A rubber skirt round a scrubber's brush needs a backing that clamps it to its sliding screws and weighs it down.
- It follows the skirt's inner face, which lies 5.8 mm in from the outer face of a steel rim. The rim's outer face has a radius of 173 through 156 degrees, a 4 mm straight, a reverse bend of 80 radius through 33 degrees and a tail of 51.
- M5 screws with 6 mm of thread enter from the skirt's side: at 18, 71 and 122 degrees along the arc (two at the last, 11 apart in height) and 25.5 along the tail.
- The rim is 34 high, and this part must slide 11 up and down behind it without standing out.
- A tyre's front is 46 beyond the start of the tail. Its outer flank is 13 inside the rim's outer face.
- Always wet with alkaline detergent; 600 a year.

Here the backing is also the nut. In 5 mm stainless 304 the M5 screws find a full diameter of thread, and the bare metal can rub and stay wet without a coating to lose.

The height follows from the slide: 34 of rim less 11 of travel leaves 23, and I take 22. The two stacked screws then still have 3 mm of metal outside their threads. At about 540 long the strap weighs roughly 0.47 kg, which presses the skirt down without springs.

The tail is 37 long, not the rim's 51. Carried to the end, the steel would pass the tyre's flank with only 2.2 mm, too little on a floating deck. So it ends about 9 ahead of the tyre and still has 11.5 beyond its last screw.

It is laser cut, tapped and rolled both ways. Holes symmetric about mid-height let it serve either side.

The model, in OpenSCAD:

```openscad
// Skirt strap.

$fn = 96;

PLATE = 5;
BRUSH_X = -100;
BRUSH_Y = 163;
DECK_R = 173;
RIM_H = 34;
RIM_T = 2;
SKIRT_T = 3;
SKIRT_FLOAT = 11;
SKIRT_PLAY = 0.8;
RIM_START = 33;
RIM_END = 33;
RIM_STRAIGHT = 4;
RIM_RETURN_R = 80;
RIM_TAIL = 51;
RIM_SCREWS = [-15, 38, 89];  // degrees from straight ahead
RIM_PAIR = 11;

SKIRT_STRAP_H = RIM_H - SKIRT_FLOAT - 1;
SKIRT_IN = RIM_T + SKIRT_PLAY;
SKIRT_STRAP_TAIL = 37;  // it ends ahead of the tyre

outside = SKIRT_IN + SKIRT_T;
thickness = PLATE;

// Centres of the rim's two arcs
deck_centre = [BRUSH_X, BRUSH_Y];
return_centre = deck_centre
    + (DECK_R + RIM_RETURN_R) * [sin(RIM_END), cos(RIM_END)]
    + RIM_STRAIGHT * [cos(RIM_END), -sin(RIM_END)];

// Points of an arc, one per degree or closer
function arc(centre, r, from, to) =
    let (steps = ceil(abs(to - from)))
    [for (i = [0:steps])
        let (a = from + (to - from) * i / steps)
        centre + r * [cos(a), sin(a)]];

// The rim's path, moved inwards by inset
function rim_line(inset) = concat(
    arc(deck_centre, DECK_R - inset, 180 + RIM_START, 90 - RIM_END),
    arc(return_centre, RIM_RETURN_R + inset, 270 - RIM_END, 270),
    [return_centre + [SKIRT_STRAP_TAIL, -RIM_RETURN_R - inset]]
);

function reversed(points) = [for (i = [len(points) - 1:-1:0]) points[i]];

module hole() {
    translate([0, 0, -12])
        cylinder(d = 5, h = 13);
}

module deck_hole(angle, z = 0) {
    translate([BRUSH_X, BRUSH_Y, z])
        rotate(180 - angle)
            translate([DECK_R, 0, 0])
                rotate([0, 90, 0])
                    hole();
}

// On the right rim, about its middle height; the outermost place has two screws.
module rim_holes() {
    for (i = [0, 1])
        deck_hole(RIM_SCREWS[i]);
    for (end = [-1, 1])
        deck_hole(RIM_SCREWS[2], end * RIM_PAIR / 2);
    translate([return_centre[0] + RIM_TAIL / 2, return_centre[1] - RIM_RETURN_R, 0])
        rotate([-90, 0, 0])
            hole();
}

difference() {
    linear_extrude(height = SKIRT_STRAP_H, center = true)
        polygon(concat(rim_line(outside), reversed(rim_line(outside + thickness))));
    rim_holes();
}
```
